Design the cross-tie for a kiosk's sheet steel column. One drawing must serve at two heights.

- Datum: the column's centre line and the tie's top face; x to the right, y to the rear.
- Side walls: inner faces at x = ±163.5. The tie keeps them apart and square.
- Rear door: its folded edges end at y = 108 and can be pushed in by 1.4 while it is being locked. Wiring needs the space ahead of y = −30.
- At the upper place, a self-adhesive rubber bumper, 11 across, must face the door at x = −110, its middle 8.5 below the top face.
- At the lower place, a socket outlet is held by two M4 screws from above at x = ±52, y = 45. Pushing a plug in loads it with 50 N.
- Cable looms pass at x = ±110, y = 65, each in a grommet for a 40 hole.
- Dry interior. 200 a year.

A flat sheet would tie the walls but sag under a plug, and would offer the bumper nothing to stick to. So this is a shallow tray turned upside down: 1.2 mm DC01, laser cut, with all four edges folded down 15 mm.

The side lips lie flat on the walls for spot welds. The rear lip ends at y = 106.5, just clear of the door at its deepest, and its height takes the 11 mm bumper. Front and rear lips act as beams: 50 N in the middle of the 327 mm span makes 4.1 N·m, about 45 MPa if those two lips carry it all. Each lip stops 2.4 mm short of the corners, so the folds don't collide.

Two 40 mm holes take the grommets. Two 5.4 mm holes take press-in M4 nuts for the outlet, because 1.2 mm is too thin to tap. At the upper place those two holes stay empty, which is simpler than a second drawing.

The model, in CadQuery:

```python
"""Shelf. Ties the walls together; the upper one carries the door's bumper.
The origin is the middle of the top face, 40.75 behind the column's centre line."""

import cadquery as cq

THIN = 1.2
SHEET = 1.5
CLINCH = {4: (5.4, 7.9, 2), 6: (8.7, 11, 4)}  # shank, body and height of a self-clinching nut
SHELF_BUSH = 40
HALF = 165
REAR = 120
INNER = HALF - SHEET
REBATE = 12
STOP_Y = REAR - REBATE
LIP_Y = STOP_Y - 1.5  # the door can be pushed in this far while its lock is turned
SHELF_FRONT = -25
SHELF_LIP = 15
TRUNK_X, TRUNK_Y = 110, 65  # power rises on the left, signals on the right
SOCKET_Y, SOCKET_PITCH = 45, 104


def pair(dx, y):
    return [(-dx / 2, y), (dx / 2, y)]


def folded(plane, span, run, lip, t):
    """A sheet under z = 0 with two edges folded down; bends have an inside radius of one thickness."""
    x = span / 2
    return (
        cq.Workplane(plane)
        .moveTo(x, -lip)
        .lineTo(x, -2 * t)
        .tangentArcPoint((x - 2 * t, 0), relative=False)
        .lineTo(-x + 2 * t, 0)
        .tangentArcPoint((-x, -2 * t), relative=False)
        .lineTo(-x, -lip)
        .lineTo(-x + t, -lip)
        .lineTo(-x + t, -2 * t)
        .tangentArcPoint((-x + 2 * t, -t), relative=False)
        .lineTo(x - 2 * t, -t)
        .tangentArcPoint((x - t, -2 * t), relative=False)
        .lineTo(x - t, -lip)
        .close()
        .extrude(run / 2 - 2 * t, both=True)
    )


def pan(width, length, lip, t):
    """A sheet under z = 0 with its four edges folded down."""
    return folded("XZ", width, length, lip, t).union(folded("YZ", length, width, lip, t))


SHELF_Y = (SHELF_FRONT + LIP_Y) / 2

result = (
    pan(2 * INNER, LIP_Y - SHELF_FRONT, SHELF_LIP, THIN)
    .copyWorkplane(cq.Workplane("XY", origin=(0, -SHELF_Y, 0)))
    .pushPoints(pair(2 * TRUNK_X, TRUNK_Y))
    .hole(SHELF_BUSH)
    .pushPoints(pair(SOCKET_PITCH, SOCKET_Y))
    .hole(CLINCH[4][0])
)
```
